Two cordless-drill motors drive a robot. Each lies across the chassis and is held at two places, on its moulded gear case and on its motor. This part is one such holder, and it also carries a shelf.

Datum: the drill's axis; x points to the rear.
- Both holding places are 45 mm in diameter and at least 25 mm long.
- Below: a 5 mm flat beam, its top 40 mm under the axis, with 5.5 mm holes at x = -18 and 18.
- Above: a 3 mm shelf, its underside 29 mm over the axis, with a 4.5 mm hole at x = 25.
- Room: 35 mm to the rear, 42 mm to the front.
- The drill stalls at 12 N m; assume one holder takes it all.
- A 56 mm collar between the two places bars sliding the drill through.
- Four a year.

A round motor with no flats has to be held by friction, and a split bore spreads that grip over a moulded case better than set screws would. The clamp is 12 mm 6061-T6 plate, 66 mm wide, milled with a 45 mm bore and a 3 mm slit to the front.

An M5 screw 28 mm from the axis closes the slit. It has about twice the lever of the bore's centre, so 1 kN in the screw presses with 2 kN. At a friction of 0.15 that holds 2 x 2,000 x 0.15 x 0.0225 = 13.5 N m, more than the stall.

The top is stepped. Under the shelf screw it rises to 29 mm; over the pinch screw it drops to 20, so the 5 mm head stays 4 mm below the shelf. Two M5 threads in the foot and one M4 in the top take the beam and the shelf. The slit is cut last among the milled features, so the bore stays round.

The model, in OpenSCAD:

```openscad
// Drill clamp. A slit clamp; its y is up in the robot.

$fn = 96;

CLEARANCE = 30;  // to the floor
CLEAR_5 = 5.5;  // clearance hole, ISO 273 medium
WHEEL_D = 150;
AXLE_Z = WHEEL_D / 2;
DRILL_D = 45;
DRILL_BEAM = [60, 5];
CLAMP = [66, 12];
CLAMP_TOP = 29;
CLAMP_STEP = [-20, 20];
CLAMP_SLIT = 3;
CLAMP_FOOT = 18;
CLAMP_PINCH = -28;
CLAMP_SHELF = 25;
CLAMP_LOW = CLEARANCE + DRILL_BEAM[1] - AXLE_Z;
eps = 0.01;

w = CLAMP[0];
t = CLAMP[1];
step_x = CLAMP_STEP[0];
step_y = CLAMP_STEP[1];

// Drills from each point along y; way is 1 for up, -1 for down.
module holes(d, depth, way, points) {
    for (point = points)
        translate(point)
            rotate([-90 * way, 0, 0])
                translate([0, 0, -eps])
                    cylinder(d = d, h = depth + eps);
}

module clamp_outline() {
    // rounds the inner corner at the step
    offset(r = -5) offset(delta = 5)
        polygon([
            [-w / 2, CLAMP_LOW],
            [w / 2, CLAMP_LOW],
            [w / 2, CLAMP_TOP],
            [step_x + 6, CLAMP_TOP],
            [step_x, step_y],
            [-w / 2, step_y]
        ]);
}

difference() {
    translate([0, 0, -t / 2])
        linear_extrude(height = t)
            difference() {
                clamp_outline();
                circle(d = DRILL_D);
                translate([-w, -CLAMP_SLIT / 2])
                    square([w, CLAMP_SLIT]);
            }
    holes(CLEAR_5, step_y, -1, [[CLAMP_PINCH, step_y, 0]]);
    holes(5, 16, -1, [[CLAMP_PINCH, -CLAMP_SLIT / 2, 0]]);
    holes(5, 14, 1, [for (k = [-1, 1]) [k * CLAMP_FOOT, CLAMP_LOW, 0]]);
    holes(4, 11, -1, [[CLAMP_SHELF, CLAMP_TOP, 0]]);
}
```
